- Rotor shaft of a servo motor; z runs rearward from the mounting face.
- Pulley: 24 k6 from z = -50 to 0, key 8 x 7 x 40, M8 centre thread. Belt pull 900 N at z = -25; 56 Nm, reversing.
- Shoulder ring, bore 24.96, z = 0 to 14; bearing 25 x 15 from 14; shim 0.5; brake hub, bore 28, to z = 59, key 8 x 7 x 20. All four must bear on one another.
- Rotor core, bore 32, with end discs: z = 64 to 220, key 10 x 8 x 140, clamped by an M30 x 1.5 nut, 9 wide.
- Bearing 20 x 14 from z = 239.
- Sensor hub on a 1:10 taper, 16.5 at z = 255, drawn up by an M6 screw; a 3 mm pin at 262 clocks it to the keys.
- No play at reversal. 5,000 a year.

A 40 mm collar between z = 59 and 64 is the main stop. Brake hub, shim, bearing and ring stack against its front; the core is clamped against its back. Diameters fall away from it both ways, so everything slides on from its own end. The step from 25 to 28 mm stands 0.5 mm behind the shim, so the parts touch each other and not the shaft.

Reversing torque would work a key loose, so the seats are oversize, 0.03 at the brake and 0.04 at the core, and the keys mainly clock. All key seats and the pin's hole lie on one side.

The end key's seat is the weak section. Taking only the 20 mm circle beside it, 56 Nm gives 36 MPa of shear and the belt 23 of bending, 66 together; C45 yields above 300. It is turned from bar, milled, and ground between 60° centres, with relief grooves where the seats end at shoulders.

CAD program (FreeCAD, mm):

```python
"""Shaft."""

import FreeCAD as App
import Part
from FreeCAD import Vector
from math import radians, tan

PITCH = {3: 0.5, 4: 0.7, 5: 0.8, 6: 1, 8: 1.25}
DRILL_POINT = 140
FRONT_BEARING, FRONT_BEARING_Z = (25, 52, 15), 14  # 6205
REAR_BEARING, REAR_BEARING_Z = (20, 47, 14), 239  # 6204
STACK_Z, STACK_L = 67, 150
STACK_END = STACK_Z + STACK_L
END_D, END_L, END_THREAD, END_THREAD_L = 24, 50, 8, 19
K5 = 0.01  # the shaft end and the bearing seats are so much over size
BRAKE_BORE, COLLAR_D, COLLAR_Z, CORE_BORE = 28, 40, 59, 32
BRAKE_PRESS, CORE_PRESS = 0.03, 0.04  # these fits carry the reversing torque without play, and the keys clock them
NUT_THREAD = 30
THREAD_END = 231
SHOULDER_D = 26
TAPER_D, TAPER_Z, TAPER, SHAFT_END, TAIL_THREAD, TAIL_THREAD_L = 16.5, 255, 1 / 10, 278, 6, 15
INDEX_D, INDEX_L, INDEX_Z, INDEX_FLOOR = 3, 6, 262, 3.8  # pin in the taper, in line with the keys; the rear bearing passes over it
KEYS = {"end": (8, 7, 40, 4, END_D, -25), "brake": (8, 7, 20, 4, BRAKE_BORE, 44), "core": (10, 8, 140, 5, CORE_BORE, STACK_Z + STACK_L / 2)}
KEY_GRIP = 0.03
DISC_T = 3
SHIM_T = 0.5


def revolved(points):
    """A half section through (radius, z) corners, revolved about Z."""
    corners = [Vector(r, 0, z) for r, z in points]
    face = Part.Face(Part.makePolygon(corners + corners[:1]))
    return Part.makeSolid(face.revolve(Vector(0, 0, 0), Vector(0, 0, 1), 360))


def ring(bore, outside, z0, z1):
    a, b = bore / 2, outside / 2
    return revolved([(a, z0), (b, z0), (b, z1), (a, z1)])


def point_of(d):
    return d / 2 / tan(radians(DRILL_POINT / 2))


def tap_drill(d):
    return round(d - PITCH[d], 1)


def drilled_depth(d, depth):
    """A blind tapped hole is drilled three pitches deeper than its thread."""
    return depth + 3 * PITCH[d]


def blind_hole(d, depth, drill, drill_depth):
    """A tapped or reamed hole down from z = 0, and the drill's hole below it."""
    return revolved([(0, 1), (d / 2, 1), (d / 2, -depth), (drill / 2, -depth), (drill / 2, -drill_depth), (0, -drill_depth - point_of(drill))])


def tapped(d, depth):
    return blind_hole(d, depth, tap_drill(d), drilled_depth(d, depth))


def taper_r(z):
    return (TAPER_D - (z - TAPER_Z) * TAPER) / 2


BRAKE_HUB_Z, CORE_SEAT_END = FRONT_BEARING_Z + FRONT_BEARING[2], STACK_END + DISC_T - 1
STEP_Z = BRAKE_HUB_Z + SHIM_T + 0.5  # stands back, so that hub ring, bearing, shim and brake hub bear on one another up to the collar
END_SEAT, FRONT_SEAT, BRAKE_SEAT_R, CORE_SEAT, TAIL_SEAT = (END_D + K5) / 2, (FRONT_BEARING[0] + K5) / 2, (BRAKE_BORE + BRAKE_PRESS) / 2, (CORE_BORE + CORE_PRESS) / 2, (REAR_BEARING[0] + K5) / 2
SHAFT_FRONT = [(END_SEAT - 1, -END_L), (END_SEAT, 1 - END_L), (END_SEAT, 0), (FRONT_SEAT - 0.3, 0), (FRONT_SEAT, 0.6), (FRONT_SEAT, STEP_Z),
               (BRAKE_SEAT_R - 0.4, STEP_Z), (BRAKE_SEAT_R, STEP_Z + 0.4), (BRAKE_SEAT_R, COLLAR_Z), (COLLAR_D / 2 - 0.5, COLLAR_Z), (COLLAR_D / 2, COLLAR_Z + 0.5)]
SHAFT_REAR = [(taper_r(SHAFT_END) - 0.5, SHAFT_END), (taper_r(SHAFT_END - 0.5), SHAFT_END - 0.5), (taper_r(TAPER_Z), TAPER_Z), (TAIL_SEAT - 0.6, TAPER_Z), (TAIL_SEAT, TAPER_Z - 1),
              (TAIL_SEAT, REAR_BEARING_Z), (SHOULDER_D / 2 - 0.4, REAR_BEARING_Z), (SHOULDER_D / 2, REAR_BEARING_Z - 0.4), (SHOULDER_D / 2, THREAD_END),
              (NUT_THREAD / 2 - 1.2, THREAD_END), (NUT_THREAD / 2, THREAD_END - 1.2), (NUT_THREAD / 2, CORE_SEAT_END), (CORE_SEAT - 0.5, CORE_SEAT_END), (CORE_SEAT, CORE_SEAT_END - 1),
              (CORE_SEAT, STACK_Z - DISC_T), (COLLAR_D / 2 - 0.5, STACK_Z - DISC_T), (COLLAR_D / 2, STACK_Z - DISC_T - 0.5)]
FRONT_GROOVES = [(END_D - 0.6, -2, 2), (FRONT_BEARING[0] - 0.6, STEP_Z - 2, 2), (BRAKE_BORE - 0.6, COLLAR_Z - 2, 2)]
REAR_GROOVES = [(REAR_BEARING[0] - 0.6, REAR_BEARING_Z, 2), (NUT_THREAD - 2.3, CORE_SEAT_END, 3), (CORE_BORE - 0.6, STACK_Z - DISC_T, 2)]
END_CENTRE, TAIL_CENTRE = 12.2, 9.6  # mouths of the 60 degree centres


def centre_hole(thread, depth, mouth):
    centre = revolved([(0, 0), (mouth / 2, 0), (0, -mouth / 2 / tan(radians(30)))])
    return tapped(thread, depth).fuse(centre)


def key_seat(name):
    """The room of a key, up from the floor of its seat; the seats lie on +X."""
    width, height, length, depth, shaft, middle = KEYS[name]
    x, r = shaft / 2 - depth, (width - KEY_GRIP) / 2
    z0, z1 = middle - length / 2 + r, middle + length / 2 - r
    slot = Part.Wire([
        Part.LineSegment(Vector(x, r, z0), Vector(x, r, z1)).toShape(),
        Part.Arc(Vector(x, r, z1), Vector(x, 0, z1 + r), Vector(x, -r, z1)).toShape(),
        Part.LineSegment(Vector(x, -r, z1), Vector(x, -r, z0)).toShape(),
        Part.Arc(Vector(x, -r, z0), Vector(x, 0, z0 - r), Vector(x, r, z0)).toShape(),
    ])
    return Part.Face(slot).extrude(Vector(height, 0, 0))


shaft = revolved([(0, -END_L), *SHAFT_FRONT, *SHAFT_REAR[::-1], (0, SHAFT_END)])
for root, z, width in FRONT_GROOVES + REAR_GROOVES:
    shaft = shaft.cut(ring(root, COLLAR_D, z, z + width))

end_hole = centre_hole(END_THREAD, END_THREAD_L, END_CENTRE)
end_hole.Placement = App.Placement(Vector(0, 0, -END_L), App.Rotation(Vector(1, 0, 0), 180))
shaft = shaft.cut(end_hole)

tail_hole = centre_hole(TAIL_THREAD, TAIL_THREAD_L, TAIL_CENTRE)
tail_hole.Placement = App.Placement(Vector(0, 0, SHAFT_END), App.Rotation())
shaft = shaft.cut(tail_hole)

for name in KEYS:
    shaft = shaft.cut(key_seat(name))
shaft = shaft.cut(Part.makeCylinder(INDEX_D / 2, INDEX_L, Vector(INDEX_FLOOR, 0, INDEX_Z), Vector(1, 0, 0)))

result = shaft.removeSplitter()
Part.show(result)
```
